A couch lift is spread by a ball-screw jack. One tube per couch, 400 a year, passes the nut's thrust to the upper eye. Distances are from the lower pin along the jack.

- The pins are 781 mm apart at the shortest and 1,292 at the longest.
- The gearbox ends at 100 mm. The screw's tip is at 738 mm and carries a 40 mm collar.
- The upper eye has a flat foot of 72 × 60 mm, 38 mm short of its pin.
- The nut has a flange 70 mm across and 12 thick, on the gearbox side. Its body is 50 mm in diameter for 37 mm, then 47 mm for the rest of its length.
- Thrust 46 kN, always in compression. The screw also tries to turn the nut with 73 N m.
- The nut must be replaceable.

With the jack closed, the eye's foot is at 743 mm and the gearbox ends at 100. Taking off the 12 mm flange and 5 mm of clearance leaves a tube of 626 mm, and the screw's tip still stops 5 mm short of the eye.

The bore is 48 mm, which lets the 40 mm collar pass. The outside is 60 mm, the width of the eye's foot. That gives 1,018 mm² and 45 MPa. The nut's flange bears on the tube's end, where the chamfered mouth leaves 704 mm²: 65 MPa.

The tube is turned from S355, which welds to the eye. The mouth is bored to 50.06 mm for 40 mm, so the nut sits centred.

Two 6.6 mm holes on opposite sides, 20 mm from the mouth, take M6 screws into the nut. They carry no thrust; they only stop it turning, with 73 / (2 × 0.025) = 1,460 N each. Take them out and the nut comes free of the tube.

Both go through the wall at Z = 20 mm, on +Y and -Y. Without them the tube would have no way to key the nut against the 73 N m. The wall is 4.97 mm thick there, and the holes leave 794 mm² of it: 58 MPa, less than at the mouth.

CAD program (OpenSCAD, mm):

```openscad
// Push tube. Z = 0 is the mouth, where the nut's flange bears (117 mm from the lower pin with the jack closed); Z runs toward the upper eye.

$fn = 192;

PUSH_TUBE_L = 626;

// for the two M6 screws that key the nut; each starts 1 outside the wall and ends 1 inside it
hole_d = 6.6;
hole_depth = 7;
hole_z = 20;

// Cuts the piece's hole series out of the part that is being built.
module drill_holes() {
    difference() {
        children();
        for (side = [1, -1])
            translate([0, 31 * side, hole_z])
                rotate([90 * side, 0, 0])
                    cylinder(d = hole_d, h = hole_depth);
    }
}

// A solid of revolution about z from (radius, z) points.
module turned(profile) {
    rotate_extrude()
        polygon(profile);
}

drill_holes()
    turned([
        [26, 0], [30, 0], [30, PUSH_TUBE_L], [24, PUSH_TUBE_L],
        [24, 42], [25.03, 40], [25.03, 1]
    ]);
```
